Design the rotating shaft that carries one wheel of a heavy transporter and brings it the gearbox torque. 216 a year.

Distances run inward from the wheel's seating face, in mm:
- Wheel: 28 thick at the centre, bore 100 H7, six M16 screws on a 140 circle. Inward of the seat it leaves a 170 bore.
- Bearing housing: ends at 24.
- Lip seal for a 95 shaft: 25 to 35.
- Tapered bearings 32012 (60 bore): 36 to 59 and 196 to 219. The outer cone is pressed on first and must pass through the seal; the inner one is set by an M60 x 2 locknut, 11 wide.
- Gearbox: hollow shaft, 50 bore, from 243 to 321, with a 14 x 9 x 70 key.

Wheel load is 17.8 kN, acting 14 outside the seat. Side force at the floor is 2.1 kN at radius 187.5. Peak torque is 400 Nm, at 43 rpm.

Load turns round the shaft at every revolution, so I choose 42CrMo4, turned from bar and blackened. The highest bending is at the outer bearing, 61.5 mm from the wheel load: (17.8 kN x 61.5 + 2.1 kN x 187.5) / 21,200 mm³ = 70 MPa.

The flange must fit the wheel's 170 mm bore and stay off the housing. It is 168 mm across and 20 thick, which leaves 4 mm to the housing and gives the M16 screws a 20 mm deep thread. A 99.9 mm spigot, 27 long, centres the wheel and stays 1 mm below its outer face.

The outer bearing seat is 60.02 mm for a press fit. The inner one is 59.98, so the locknut can slide the cone to set the play. Between them the shaft is relieved to 58, so the outer cone does not drag along it on the way to its seat.

The stub is 50 mm with a 5.5 mm deep keyway. Peak torque loads the key's side at about 82 MPa.

CAD program (build123d, mm):

```python
"""Hub. z runs outward along the axis; the wheel's seating face is at z = 209, so a place d inward of it is at z = 209 - d."""

from build123d import *

WHEEL_X = 1108
RIM_FLOOR = 14
PILOT_D, WHEEL_PCD, WHEEL_SCREWS = 100, 140, 6
POST_X = 885
BEARING_BORE = 60
BEARING_T = 23
INNER_BEARING = -10
OUTER_BEARING = 173
HUB_PILOT = PILOT_D - 0.1
CONE_SHAFT, CONE_SLIDE, HUB_WAIST = BEARING_BORE + 0.02, BEARING_BORE - 0.02, 58  # m6 for the outer cone, g6 for the one that the nut sets
SEAL_BORE = 95
WHEEL_OUT = WHEEL_X - POST_X
FLANGE_D, FLANGE_T, STUB_D, STUB_END, STUB_ROOT = 168, 20, 50, -110, -26
KEY_W, KEY_H, KEY_L, KEY_AT, KEY_DEPTH = 14, 9, 70, -71, 5.5
UNDER = (Align.CENTER, Align.CENTER, Align.MAX)
CUT = Mode.SUBTRACT


def on_circle(d, *angles):
    return [Rot(0, 0, a) * Pos(d / 2, 0, 0) for a in angles]


def outline(points, plane=Plane.XZ):
    """A closed polygon; on XZ it is the half section (r, z) of a round piece. A third number rounds that corner."""
    with BuildSketch(plane) as sketch:
        with BuildLine():
            Polyline(*[p[:2] for p in points], close=True)
        make_face()
        for x, y, radius in [p for p in points if len(p) == 3]:
            fillet(sketch.vertices().sort_by_distance((x, y, 0))[0], radius)
    return sketch.sketch


def holes(places, d, depth):
    """Holes that go down from each place."""
    with Locations(*places):
        Cylinder(d / 2, depth, align=UNDER, mode=CUT)


WHEEL_HOLES = on_circle(WHEEL_PCD, *range(0, 360, 360 // WHEEL_SCREWS))
FLANGE_FACE = WHEEL_OUT - RIM_FLOOR
HUB_END = WHEEL_OUT + RIM_FLOOR - 1
BACK_SEAT, NOSE_SEAT = INNER_BEARING + BEARING_T, OUTER_BEARING - BEARING_T
HUB_STUB = [(STUB_D / 2 - 1, STUB_END), (STUB_D / 2 - 0.01, STUB_END + 1), (STUB_D / 2 - 0.01, STUB_ROOT), (CONE_SLIDE / 2 - 1.5, STUB_ROOT), (CONE_SLIDE / 2, STUB_ROOT + 1.5)]
HUB_RELIEF = [(CONE_SLIDE / 2, BACK_SEAT + 2), (HUB_WAIST / 2, BACK_SEAT + 6), (HUB_WAIST / 2, NOSE_SEAT - 4)]
HUB_COLLAR = [(CONE_SHAFT / 2, NOSE_SEAT), (CONE_SHAFT / 2, OUTER_BEARING), (SEAL_BORE / 2 - 1, OUTER_BEARING), (SEAL_BORE / 2, OUTER_BEARING + 2), (SEAL_BORE / 2, FLANGE_FACE - FLANGE_T), (FLANGE_D / 2, FLANGE_FACE - FLANGE_T)]
HUB_NOSE = [(FLANGE_D / 2, FLANGE_FACE - 1), (FLANGE_D / 2 - 1, FLANGE_FACE), (HUB_PILOT / 2, FLANGE_FACE), (HUB_PILOT / 2, HUB_END - 1), (PILOT_D / 2 - 1, HUB_END)]


def key_outline(x):
    with BuildSketch(Plane((x, 0, KEY_AT), x_dir=(0, 0, 1), z_dir=(1, 0, 0))) as sketch:
        SlotOverall(KEY_L, KEY_W)
    return sketch.sketch


with BuildPart() as hub:
    revolve(outline([(0, STUB_END), *HUB_STUB, *HUB_RELIEF, *HUB_COLLAR, *HUB_NOSE, (0, HUB_END)]))
    holes([Pos(0, 0, FLANGE_FACE) * at for at in WHEEL_HOLES], 16, FLANGE_T)
    extrude(key_outline(STUB_D / 2 - KEY_DEPTH), KEY_H, mode=CUT)  # DIN 6885 A 14 x 9

result = hub.part
```
